A relay's two coil pins, 0.5 mm square and 3.5 mm long, plug into contacts that are soldered to one circuit board between them. One design must serve both pins, the second turned half round about the vertical. Take the pin's axis at the relay's underside as datum. The 0.8 mm thick board faces the contact and starts 2.35 mm away for one pin and 4.35 mm for the other. Its 1.3 mm hole lies 9.2 mm below the datum and 1.8 mm to one side. Plastic above ends 1.0 mm below the datum. The contact carries 20 mA at 24 V and must accept relay changes without loosening, at -40 to 60 °C; 600,000 are made a year.

With no bar to press against, the contact has to grip the pin from both sides. It is a clip of two leaves, bent from one 0.4 mm strip of tinned phosphor bronze, which stays springy where brass would relax.

One leaf stands upright. The other starts 3.4 mm to the side and slants in to a rounded knee about 2.5 mm below the relay. They stand 0.14 mm apart, so the pin spreads them by 0.36 mm. Both tips flare to lead it in.

The leaves are 4.4 mm wide, which leaves 0.15 mm to the nearer board face. From the clip's base a tail 1.0 mm wide runs 5.95 mm from the pin's axis. The farther contact sets that length: the board's far face is 5.15 mm away, and 0.8 mm is left to solder. On the nearer one the tail simply stands out more. The tail's end is pointed, to enter the hole in a jig.

The part in FreeCAD (millimetres):

```python
"""Coil contact. The pin's axis is at X = Z = 0; Y points up, with the relay's underside at Y = 70.2; the board lies toward -Z."""

import math
import FreeCAD as App
import Part
from FreeCAD import Vector

ROW = 3.75
CLIP_T, CLIP_R = 0.4, 0.8  # the strip's thickness and inner bend radius
TAIL_W = 1
TAIL_END = -2.2
TAIL_TIP = 0.25
COIL_W, COIL_KNEE, COIL_TAIL = 4.4, 61, 1.8
COIL_PATH = [(-1, 69), (0, 67.8), (-3.4, 63.5), (-3.4, COIL_KNEE), (0.25, COIL_KNEE), (0.25, 68.1), (1, 69)]  # a clip for a pin of 0.5


def band(path, width, radius):
    """The section of a bent strip, along its middle line."""
    points = [Vector(x, y, 0) for x, y in path]
    sides, ends = [], []
    for shift in (width / 2, -width / 2):
        along = (points[1] - points[0]).normalize()
        start = last = points[0] + Vector(-along.y, along.x, 0) * shift
        edges = []
        for before, corner, after in zip(points, points[1:], points[2:]):
            a = (before - corner).normalize()
            b = (after - corner).normalize()
            middle = (a + b).normalize()
            half = a.getAngle(b) / 2
            setback = radius / math.tan(half)
            centre = corner + middle * (radius / math.sin(half))
            # the bend is tighter on the side of its centre
            left_turn = b.cross(a).z > 0
            r = radius - shift if left_turn else radius + shift
            p1 = centre + (corner + a * setback - centre) * (r / radius)
            p2 = centre - middle * r
            p3 = centre + (corner + b * setback - centre) * (r / radius)
            edges.append(Part.LineSegment(last, p1).toShape())
            edges.append(Part.Arc(p1, p2, p3).toShape())
            last = p3
        along = (points[-1] - points[-2]).normalize()
        end = points[-1] + Vector(-along.y, along.x, 0) * shift
        edges.append(Part.LineSegment(last, end).toShape())
        sides.append(edges)
        ends.append((start, end))
    (start1, end1), (start2, end2) = ends
    outline = sides[0] + [Part.LineSegment(end1, end2).toShape()]
    outline += sides[1][::-1] + [Part.LineSegment(start2, start1).toShape()]
    return Part.Face(Part.Wire(outline))


def tail(root, end):
    """The outline of a solder tail with a pointed end, as X and Z, along Z."""
    edge, tip = TAIL_W / 2, math.copysign(TAIL_TIP, end - root)
    return [(-edge, root), (edge, root), (edge, end - tip), (edge - TAIL_TIP, end), (TAIL_TIP - edge, end), (-edge, end - tip)]


section = band(COIL_PATH, CLIP_T, CLIP_R + CLIP_T / 2)
contact = section.translated(Vector(0, 0, -COIL_W / 2)).extrude(Vector(0, 0, COIL_W))

corners = [Vector(x - COIL_TAIL, COIL_KNEE - CLIP_T / 2, z) for x, z in tail(0, TAIL_END - ROW)]
pin = Part.Face(Part.makePolygon(corners + corners[:1])).extrude(Vector(0, CLIP_T, 0))

result = contact.fuse(pin).removeSplitter()
Part.show(result)
```
